- Stands still inside a turning motor shaft and carries a spray head or an aerial below a drone's propeller.
- Datum: its top end, flush with the inner face of the motor mount; distances run down.
- 0 to 4.3: mount deck, tapped M20 x 1. A 6 mm M20 x 1 lock nut follows, from 4.3 to 10.3.
- 14 to 90.5: rotating shaft with a 21 mm bore, which is slid over the tube at assembly.
- Down to 112: rotating clamp with a 28 mm bore.
- At 150: two opposite M4 screws hold the head or the aerial.
- Inside: a 10 mm hose with a thin lead, or an aerial stem of 13.9 mm.
- Load: 50 N sideways at 360.
- Wet with chemicals. 120,000 a year.

The tube must hold a spray head steady without ever touching the shaft that spins round it. I start from 20 x 14 mm aluminium tube: 20 mm still lets the 21 mm shaft slide over it, and 14 mm passes the hose and its lead.

Beside the shaft I turn it down to 18 mm, which leaves 1.5 mm all round. That waist is the weakest section. A 50 N knock acts 346 mm below its top, so it sees 17.3 N m on 363 mm³, or 48 MPa. At the shaft's lower end the tube then bends by about 0.2 mm, well inside the gap.

The M20 x 1 thread is 11.5 mm long, enough for the deck and the lock nut, which draws the tube square. The top of the bore flares to 17 mm so that its edge does not cut the hose. At the bottom the full 3 mm wall returns for the two M4 threads.

CAD program (FreeCAD, mm):

```python
"""Stalk tube."""

import FreeCAD as App
import Part
from FreeCAD import Vector

STALK_TUBE, STALK_THREAD, STALK_MOUTH = (20, 14, 160), 11.5, (17, 5)  # outside, bore, length; the mouth is flared for the hose
STALK_WAIST = (18, STALK_THREAD, 94)  # across, from, to: 1.5 clear all round inside the turning shaft
Y = Vector(0, 1, 0)
Z = Vector(0, 0, 1)


def turned(profile):
    """Revolves a profile of (radius, z) about the z axis."""
    points = [Vector(r, 0, z) for r, z in profile]
    return Part.Face(Part.makePolygon(points + points[:1])).revolve(Vector(0, 0, 0), Z, 360)


def stalk_waist():
    r, (d, first, last) = STALK_TUBE[0] / 2, STALK_WAIST
    return [(r, -first), (d / 2, -first - 2), (d / 2, 2 - last), (r, -last)]


outside, bore, length = STALK_TUBE
tube = turned([(bore / 2, -STALK_MOUTH[1]), (STALK_MOUTH[0] / 2, 0), (outside / 2 - 0.7, 0), (outside / 2, -0.7), *stalk_waist(), (outside / 2, -length), (bore / 2, -length)])  # M20 x 1 at the top

# M4 through both walls, for the screws that hold the head or the aerial
stalk_holes = Part.makeCylinder(4 / 2, outside + 1, Vector(0, -outside / 2 - 0.5, 10 - length), Y)

result = tube.cut(stalk_holes)
Part.show(result)
```
